A pipe crawler is swung level on a hook by a bow of 10 mm round rod in 316 stainless, whose two upright legs stand 50 mm apart. This part joins the legs, with its middle 19 mm above the base that they are screwed to, and holds an upright pin, 3 mm in diameter and 8 mm long, midway between them. The hook pulls the bow's top, 72 mm above the base, with 700 N: 525 N in the plane of the legs and 460 N upwards. The place is wet with sewage, and 40 are needed a year.

The part is a short tie between two round rods, so I cut it from 4 mm sheet and weld it in. Stainless 316 matches the legs: it welds to them and resists the same sewage.

- **Ends:** each is hollowed to 10.1 mm diameter and wraps the 10 mm leg with 0.05 mm of gap, a close fit for TIG welding. The laser cuts outline and hollows in one pass.
- **Width:** 8 mm stays within the rods' 10 mm, so no edge stands out beside the bow.
- **Pin:** a 3 mm hole in the middle is reamed for a press fit.

The pin's hole leaves the weakest section, (8 − 3) × 4 = 20 mm². Even if the whole 525 N passed from leg to leg through the bar, it would see 26 MPa in tension. The swaying legs also bend the bar at its welds, which a load test of the bow must cover.

The part in CadQuery (millimetres):

```python
"""Hoop bar. z = 0 is its underside, 17 above the base; the legs stand at the two ends along y."""

import cadquery as cq

HOOP_R = 25
HOOP_ROD = 10
STOP_PIN = 3

HOOP_BAR = 4


def make_hoop_bar():
    return (
        cq.Workplane("XY")
        .rect(8, 2 * HOOP_R)
        .extrude(HOOP_BAR)
        .faces(">Z")
        .workplane(origin=(0, 0, HOOP_BAR))
        .pushPoints([(0, HOOP_R), (0, -HOOP_R)])
        .hole(HOOP_ROD + 0.1)
        .faces(">Z")
        .workplane(origin=(0, 0, HOOP_BAR))
        .hole(STOP_PIN)
    )


result = make_hoop_bar()
```
